The body carries and seals a three-jaw air gripper: 600 a year, 7 bar, coolant mist. Heights run from the robot's adapter, angles from the jaw above the air ports, all in mm.
- Jaws, 20.93 wide, 17.94 high: slide radially at 0°, 120°, 240°, undersides at 31.
- Wedge, corners clipped to 42 diameter: flats 14.96 off-axis at 60°, 180°, 300°, moving between 30.4 and 48.6; 15.94 rod, 22.04x6.5 bush, 16x2 ring.
- Piston 54.6x9, ring 50x2.5: rises 8.7 from 4; a well in its crown, 23 wide and 2.2 deep, takes the bush's end.
- Cover 63x3.8: six 4.3-radius ears, M3, circle 67 from 30°.
- Top plate at 49: six M6, circle 62, 31° beside each jaw.
- Stripper collars 7.78: circle 49 from 60°, down to 26.3; springs stand at 25.
- Adapter: three M5 bolts, circle 71 from 60°; 4 mm dowels at 120°, 240°.
- Two M5 ports at 0°, 10 mm hexagons.
- Two 4x22 switches beside the 60° bolt, slid in from the side.

Bore, slides and mounting must line up, so I make them in one piece of 7075-T6. Outside, cylinder and seal gland are turned in one chucking; the rest is milled. Hard anodising gives the slides a wearing skin, and the bore is honed afterwards.

The channels are 21 mm wide and 18 mm deep, open at the top for a plain end mill. A triangular pocket between them leaves three guides, 15 mm from the axis, for the wedge's flats. The cylinder's roof at 21.7 mm is the piston's upper stop.

The lower air passage ends in a 56.5 mm throat, and a 20° lead-in follows, so the piston's ring crosses no hole. Ports at 7 and 25 mm let a socket on one fitting clear the other. Notches 10.5 mm wide sink the M5 bolt heads to 31 mm. Above 25 mm the switch slots widen to 4.4 mm, so a switch can be laid in from the side.

CAD program (build123d, mm):

```python
"""Body."""

import math
from build123d import *

JAWS = 3
BODY_D, BODY_H = 80, 49
FOOT_CHAMFER, SEAM_CHAMFER, EDGE_CHAMFER = 0.5, 0.2, 0.3
CHANNEL_W, CHANNEL_DEPTH = 21, 18
CHANNEL_Z = BODY_H - CHANNEL_DEPTH
NOTCH_W, NOTCH_TURN = 10.5, 180 / JAWS
MOUNT_PCD, MOUNT_HOLE = 71, 5.5  # three M5 bolts, their heads in the notches
DOWEL_D, DOWEL_DEPTH, DOWEL_ANGLES = 4, 6, (120, 240)  # H7 for ISO 8734 pins, on the bolt circle
CORE = {3: 2.5, 4: 3.3, 5: 4.2, 6: 5}
DRILL_POINT = 140
REAM_STOCK, REAM_RUNOUT = 0.2, 1  # a reamed or ground hole is drilled so much smaller and deeper
MOUTH = 0.2  # chamfer of tapped and reamed holes
PLATE_SCREW = 6
PLATE_SCREW_PCD = 62
PLATE_SCREW_ANGLE = 31
PLATE_THREAD = 13.5
PLATE_DRILL = 16.5
STROKE = 8.7
WEDGE_H = 9.5
END_GAP = 0.4  # over and under the wedge at the ends of its stroke
WEDGE_TOP = BODY_H - END_GAP - STROKE
WEDGE_Z = WEDGE_TOP - WEDGE_H
FLAT_R = 15
POCKET_CORNER = 6  # the wedge's room under the channels
POCKET_Z = WEDGE_Z - END_GAP
BORE = 55
BORE_ALLOWANCE = 0.02  # what anodising adds, less what honing takes: the finished bore is H7
BORE_LEAD = 2
LEAD_ANGLE = 20
LEAD_SLOPE = math.tan(math.radians(LEAD_ANGLE))
RECESS_DEPTH = 4  # for the bottom cover
THROAT_D, THROAT_Z = BORE + 2 * BORE_LEAD * LEAD_SLOPE, 7.1  # wider than the piston seal; the lower air passage ends in it
PISTON_H = 9
ROOF_Z = RECESS_DEPTH + PISTON_H + STROKE
BUSH_D = 22
BUSH_SEAT = 4.6
LIP_HOLE = 16.3  # above the rod seal
GLAND_D = 19.3
GLAND_W = 2.5
COVER_D = 63
EAR_R = 4.3
EAR_BLEND = 5
COVER_GAP = 0.2
COVER_SCREWS = 6
COVER_SCREW = 3
COVER_PCD = 67
COVER_THREAD, COVER_DRILL = 7.5, 9.5
COVER_TURN = 180 / COVER_SCREWS
PORT, PORT_THREAD, PORT_DRILL = 5, 6, 7.5
OPEN_PORT_Z, CLOSE_PORT_Z = 7, 25  # far enough apart for a socket
PORT_FLAT = 0.5  # the fittings seal on it
PORT_FACE = BODY_D / 2 - PORT_FLAT
PASSAGE_D = 2
OPEN_PASSAGE_Z, OPEN_PASSAGE_END = 6, 27
RISER_X = 19  # the upper passage turns down through the cylinder's roof
SWITCH_D, SWITCH_SLOT, SWITCH_X, SWITCH_Y = 4.2, 3, 35.5, 11  # X and Y: along and across the notch at 60°
ENTRY_W, ENTRY_Z, ENTRY_X = 4.4, 25, 33.5  # open from this height to the top plate; its floor
SWITCH_L = ENTRY_Z + ENTRY_W / 2
PIN_PCD = 49
GUIDE_D, GUIDE_DEPTH, COLLAR_L = 8, 23.2, 19  # the pin's collar slides in the body
CUP_DEPTH = 17
SPRING_FITTED = 22
SPRING_Z = BODY_H - COLLAR_L + CUP_DEPTH - SPRING_FITTED
UP = (Align.CENTER, Align.CENTER, Align.MIN)
DOWN = (Align.CENTER, Align.CENTER, Align.MAX)
OUTWARD = (Align.MIN, Align.CENTER)


def polar(radius, angle):
    return radius * math.cos(math.radians(angle)), radius * math.sin(math.radians(angle))


def circle_of(pcd, count, start=0):
    return [polar(pcd / 2, start + k * 360 / count) for k in range(count)]


JAW_ANGLES = [k * 360 / JAWS for k in range(JAWS)]
PLATE_SCREWS_AT = [polar(PLATE_SCREW_PCD / 2, a + side * PLATE_SCREW_ANGLE) for a in JAW_ANGLES for side in (-1, 1)]
PINS_AT = circle_of(PIN_PCD, JAWS, NOTCH_TURN)
MOUNTS_AT = circle_of(MOUNT_PCD, JAWS, NOTCH_TURN)
DOWELS_AT = [polar(MOUNT_PCD / 2, a) for a in DOWEL_ANGLES]
COVER_SCREWS_AT = circle_of(COVER_PCD, COVER_SCREWS, COVER_TURN)
SWITCHES_AT = [polar(math.hypot(SWITCH_X, SWITCH_Y), NOTCH_TURN + side * math.degrees(math.atan(SWITCH_Y / SWITCH_X))) for side in (-1, 1)]
PASSAGES = [(OPEN_PASSAGE_Z, OPEN_PASSAGE_END), (CLOSE_PORT_Z, RISER_X - PASSAGE_D)]  # height, and inner end


def point_of(d):
    """The length of a drill's point."""
    return d / 2 / math.tan(math.radians(DRILL_POINT / 2))


def hole_tool(*steps, mouth=MOUTH):
    """A blind hole down from z = 0: steps of (diameter, depth), a chamfered mouth and the drill's point."""
    outline, top = [(0, 0), (steps[0][0] / 2 + mouth, 0)] if mouth else [(0, 0)], mouth
    for d, depth in steps:
        outline += [(d / 2, -top), (d / 2, -depth)]
        top = depth
    with BuildPart(mode=Mode.PRIVATE) as tool:
        with BuildSketch(Plane.XZ):
            Polygon(*outline, (0, -top - point_of(steps[-1][0])), align=None)
        revolve(axis=Axis.Z)
    return tool.part


def tapped(size, thread, drill):
    return hole_tool((size, thread), (CORE[size], drill))


def reamed(d, depth):
    return hole_tool((d, depth), (d - REAM_STOCK, depth + REAM_RUNOUT))


def cover_outline(gap=0):
    with BuildSketch(mode=Mode.PRIVATE) as outline:
        Circle(COVER_D / 2 + gap)
        with Locations(*COVER_SCREWS_AT):
            Circle(EAR_R + gap)
        fillet([v for v in outline.vertices() if abs(Vector(v).length - COVER_D / 2 - gap) < 1e-4 and abs(v.Y) > 1], EAR_BLEND - gap)
    return outline.sketch


def notches():
    with BuildSketch(mode=Mode.PRIVATE) as outline:
        with PolarLocations(MOUNT_PCD / 2, JAWS, NOTCH_TURN):
            Circle(NOTCH_W / 2)
            Rectangle(NOTCH_W, NOTCH_W, align=OUTWARD)
    return outline.sketch


def rim_chamfers(r, height, lower, upper):
    """Two rings that take the lower and the upper edge off a round piece."""
    with BuildPart(mode=Mode.PRIVATE) as rings:
        with BuildSketch(Plane.XZ):
            Polygon((r - lower - 1, -1), (r + 1, -1), (r + 1, lower + 1), align=None)
            Polygon((r + 1, height - upper - 1), (r + 1, height + 1), (r - upper - 1, height + 1), align=None)
        revolve(axis=Axis.Z)
    return rings.part


r, seat_top, bore = BODY_D / 2, ROOF_Z + BUSH_SEAT, (BORE + BORE_ALLOWANCE) / 2
with BuildPart() as body:
    Cylinder(r, BODY_H, align=UP)
    # Jaw channels, and between them the wedge's three guides, which run on down into its pocket
    with BuildSketch(Plane.XY.offset(CHANNEL_Z)):
        with PolarLocations(0, JAWS):
            Rectangle(BODY_D, CHANNEL_W, align=OUTWARD)
    extrude(amount=CHANNEL_DEPTH, mode=Mode.SUBTRACT)
    with BuildSketch(Plane.XY.offset(POCKET_Z)) as pocket:
        RegularPolygon(FLAT_R, JAWS, major_radius=False)
        fillet(pocket.vertices(), POCKET_CORNER)
    extrude(amount=BODY_H - POCKET_Z, mode=Mode.SUBTRACT)
    chamfer(body.edges().group_by(Axis.Z)[-1].filter_by(GeomType.LINE), EDGE_CHAMFER)
    add(rim_chamfers(r, BODY_H, FOOT_CHAMFER, SEAM_CHAMFER), mode=Mode.SUBTRACT)
    with BuildSketch(Plane.XY.offset(CHANNEL_Z)):
        add(notches())
    extrude(amount=CHANNEL_DEPTH, mode=Mode.SUBTRACT)
    # Cylinder with its throat and lead-in, bush seat and the rod seal's gland
    with BuildSketch(Plane.XZ):
        Polygon((0, RECESS_DEPTH), (THROAT_D / 2 + EDGE_CHAMFER, RECESS_DEPTH), (THROAT_D / 2, RECESS_DEPTH + EDGE_CHAMFER),
                (THROAT_D / 2, THROAT_Z), (bore, THROAT_Z + BORE_LEAD), (bore, ROOF_Z),
                (BUSH_D / 2 + EDGE_CHAMFER, ROOF_Z), (BUSH_D / 2, ROOF_Z + EDGE_CHAMFER), (BUSH_D / 2, seat_top),
                (GLAND_D / 2 + EDGE_CHAMFER, seat_top), (GLAND_D / 2, seat_top + EDGE_CHAMFER), (GLAND_D / 2, seat_top + GLAND_W),
                (LIP_HOLE / 2, seat_top + GLAND_W), (LIP_HOLE / 2, POCKET_Z - EDGE_CHAMFER), (LIP_HOLE / 2 + EDGE_CHAMFER, POCKET_Z),
                (0, POCKET_Z), align=None)
    revolve(axis=Axis.Z, mode=Mode.SUBTRACT)
    # Top face: the plate's threads, the stripper's guides and spring seats
    with Locations(Plane.XY.offset(BODY_H)):
        with Locations(*PLATE_SCREWS_AT):
            add(tapped(PLATE_SCREW, PLATE_THREAD, PLATE_DRILL), mode=Mode.SUBTRACT)
        with Locations(*PINS_AT):
            CounterSinkHole(GUIDE_D / 2, GUIDE_D / 2 + EDGE_CHAMFER, GUIDE_DEPTH, 90)
            Cylinder((GUIDE_D - REAM_STOCK) / 2, BODY_H - SPRING_Z, align=DOWN, mode=Mode.SUBTRACT)
    # Mounting face: the cover's recess and threads, bolt holes, dowel holes, switch bores
    extrude(cover_outline(COVER_GAP), amount=RECESS_DEPTH, mode=Mode.SUBTRACT)
    with Locations(*[Location((x, y, RECESS_DEPTH), (180, 0, 0)) for x, y in COVER_SCREWS_AT]):
        add(tapped(COVER_SCREW, COVER_THREAD, COVER_DRILL), mode=Mode.SUBTRACT)
    with Locations(*[Location(at, (180, 0, 0)) for at in MOUNTS_AT]):
        CounterSinkHole(MOUNT_HOLE / 2, MOUNT_HOLE / 2 + MOUTH, BODY_H, 90)
    with Locations(*[Location(at, (180, 0, 0)) for at in DOWELS_AT]):
        add(reamed(DOWEL_D, DOWEL_DEPTH), mode=Mode.SUBTRACT)
    with Locations(*[Location(at, (180, 0, 0)) for at in SWITCHES_AT]):
        add(hole_tool((SWITCH_D, SWITCH_L), mouth=0), mode=Mode.SUBTRACT)
    with Locations(Location((RISER_X, 0, ROOF_Z), (180, 0, 0))):
        add(hole_tool((PASSAGE_D, CLOSE_PORT_Z - ROOF_Z), mouth=0), mode=Mode.SUBTRACT)
    # Side: the switch slots' mouths and entries, and the two air ports in their flat
    for floor, width, low, high in ((SWITCH_X, SWITCH_SLOT, -SWITCH_SLOT, SWITCH_L), (ENTRY_X, ENTRY_W, ENTRY_Z, BODY_H + ENTRY_W)):
        with BuildSketch(Plane.YZ.rotated((0, 0, NOTCH_TURN)).offset(floor)):
            with Locations(*[(side * SWITCH_Y, (low + high) / 2) for side in (-1, 1)]):
                SlotOverall(high - low, width, rotation=90)
        extrude(amount=r - floor, mode=Mode.SUBTRACT)
    with BuildSketch():
        with Locations((PORT_FACE, 0)):
            Rectangle(2 * PORT_FLAT, CHANNEL_W, align=OUTWARD)
    extrude(amount=CHANNEL_Z, mode=Mode.SUBTRACT)
    with Locations(Plane.YZ.offset(PORT_FACE)):
        with Locations((0, OPEN_PORT_Z), (0, CLOSE_PORT_Z)):
            CounterSinkHole(PORT / 2, PORT / 2 + MOUTH, PORT_THREAD, 90)
            Cylinder(CORE[PORT] / 2, PORT_DRILL, align=DOWN, mode=Mode.SUBTRACT)
        for z, end in PASSAGES:
            with Locations((0, z)):
                add(hole_tool((PASSAGE_D, PORT_FACE - end), mouth=0), mode=Mode.SUBTRACT)

result = body.part
```
